The right-hand fixed upright of a two-stage forklift mast guides three rollers, 69.2 mm in diameter and 34 wide, which press it fore and aft with up to 15 kN each while the upright bends under up to 5 kN·m. Above the floor the rollers sit at 68, 333 and 468 mm when lowered and rise by 1,415; the top one may leave the upright and come back, the middle one must stay in, and the upright may reach from 25 to 1,900 mm. Measured from its middle line, its outer face also carries a sensor post on M8 screws 42 ahead at 1,596 and 1,756 high, a cable shield on M6 screws 41 behind at 1,417 and 1,616, and a photocell on M5 screws 32 ahead at 205 and 240; 120 are needed a year.

Rolled mast channel already has the track I need, so I saw it to length instead of welding or milling a section. It is 101.6 x 54 mm with 15.9 mm walls in S355. Between the flanges are 69.85 mm, which leaves the rollers 0.65 mm of play. Its section modulus is about 71,600 mm³, so 5 kN·m gives 70 MPa.

The rail runs from 32 to 1,774 mm above the floor. The middle roller ends at 1,748, still inside. The top one leaves, so both tracks end in ground ramps, 1.5 mm deep over 18 mm, that lead it back in. They start at 1,756, just above the middle roller's highest place.

The M8 and M6 threads lie in line with the flanges. There they go into solid steel and can't break through into the track. The photocell's M5 threads are in the web and stay shallow, 9 mm.

The part in build123d (millimetres):

```python
"""Outer rail right. z = 0 is its foot, 32 above the floor; x runs ahead from its middle line, y inward from its outer face."""

import math
from build123d import *

PITCH = {3: 0.5, 4: 0.7, 5: 0.8, 6: 1.0, 8: 1.25, 10: 1.5, 12: 1.75}
SILL = 32
MAST_X, RAIL_W, RAIL_H, RAIL_WALL = -160, 101.6, 53.975, 15.875
RAIL_TOP = 1774
RAIL_LENGTH = RAIL_TOP - SILL
RAMP_L, RAMP_DEPTH = 18, 1.5  # at the top of each track, where the top rollers leave and come back
POST_BOLTS = [(-118, z) for z in (1596, 1756)]
SHIELD_SCREWS = [(-201, z) for z in (1417, 1616)]
EYE_X, EYE_Z = -128, (205, 240)
CREEP_LIFT = 500
MAST_SWITCH_Z = SILL + CREEP_LIFT / 2
MAST_SWITCH_HOLES = (12, 36)
ADD = Mode.ADD
CUT = Mode.SUBTRACT


def mirrored(half, axis=1):
    """A whole outline from the corners of one half; axis is the coordinate that changes sign."""
    return half + [tuple(-v if k == axis else v for k, v in enumerate(c)) for c in half[::-1]]


def outline(corners, plane=Plane.XY):
    """A sketch from corners (u, v) or (u, v, radius)."""
    points, stations = [Vector(c[0], c[1]) for c in corners], []
    for k, (corner, p) in enumerate(zip(corners, points)):
        if len(corner) < 3 or not corner[2]:
            stations.append((p, None, p))
            continue
        a, b = (points[k - 1] - p).normalized(), (points[(k + 1) % len(points)] - p).normalized()
        half, r = math.acos(a.dot(b)) / 2, corner[2]
        stations.append((p + a * (r / math.tan(half)), p + (a + b).normalized() * (r / math.sin(half) - r), p + b * (r / math.tan(half))))
    edges = []
    for (start, middle, end), (following, _, _) in zip(stations, stations[1:] + stations[:1]):
        if middle is not None:
            edges.append(Edge.make_three_point_arc(start, middle, end))
        if (following - end).length > 1e-6:
            edges.append(Edge.make_line(end, following))
    return plane * Face(Wire(edges))


def prism(corners, z0, z1, plane=Plane.XY, mode=ADD):
    extrude(outline(corners, plane.offset(z0)), z1 - z0, dir=plane.z_dir, mode=mode)


def turn(profile, plane=Plane.XY, mode=ADD):
    """Revolves corners (radius, z) about the plane's normal."""
    revolve(outline(profile, Plane(plane.origin, plane.x_dir, -plane.y_dir)), Axis(plane.origin, plane.z_dir), mode=mode)


def tapped(d, depth, at, plane):
    """Blind threads that go in from the plane, drilled three pitches deeper."""
    core, floor = round(d - PITCH[d] + 0.01, 1) / 2, depth + 3 * PITCH[d]
    for p in at:
        turn([(0, 0), (0, -floor - 0.6 * core), (core, -floor), (core, -depth), (d / 2, -depth), (d / 2, 0)], plane.shift_origin(plane.from_local_coords(p)), CUT)


def cut_out(outlines, z0, z1, plane=Plane.XY):
    extrude([outline(c, plane.offset(z0)) for c in outlines], z1 - z0, dir=plane.z_dir, mode=CUT)


def facing(point, out, x_dir=None):
    return Plane(point, x_dir=x_dir, z_dir=out)


def moved(points, by):
    return [(p[0] + by[0], p[1] + by[1]) for p in points]


def channel():
    """A mast rail's section: its back on y = 0, open toward +y."""
    return mirrored([(RAIL_W / 2, 0), (RAIL_W / 2, RAIL_H), (RAIL_W / 2 - RAIL_WALL, RAIL_H), (RAIL_W / 2 - RAIL_WALL, RAIL_WALL)], 0)


TRACK_HALF = RAIL_W / 2 - RAIL_WALL
RAMPS = mirrored([(TRACK_HALF, RAIL_LENGTH - RAMP_L), (TRACK_HALF + RAMP_DEPTH, RAIL_LENGTH)], 0)
side = -1

with BuildPart() as part:
    prism(channel(), 0, RAIL_LENGTH)
    cut_out([RAMPS], -RAIL_H, -RAIL_WALL, Plane.XZ)
    tapped(5, 9, [(-side * (EYE_X - MAST_X), z - SILL) for z in EYE_Z], Plane.XZ)
    if side < 0:
        tapped(8, 14, moved(POST_BOLTS, (-MAST_X, -SILL)), Plane.XZ)
        tapped(6, 12, moved(SHIELD_SCREWS, (-MAST_X, -SILL)), Plane.XZ)
    else:
        tapped(5, 9, [(-y, MAST_SWITCH_Z - SILL) for y in MAST_SWITCH_HOLES], facing((-RAIL_W / 2, 0, 0), (-1, 0, 0), (0, -1, 0)))

result = part.part
```
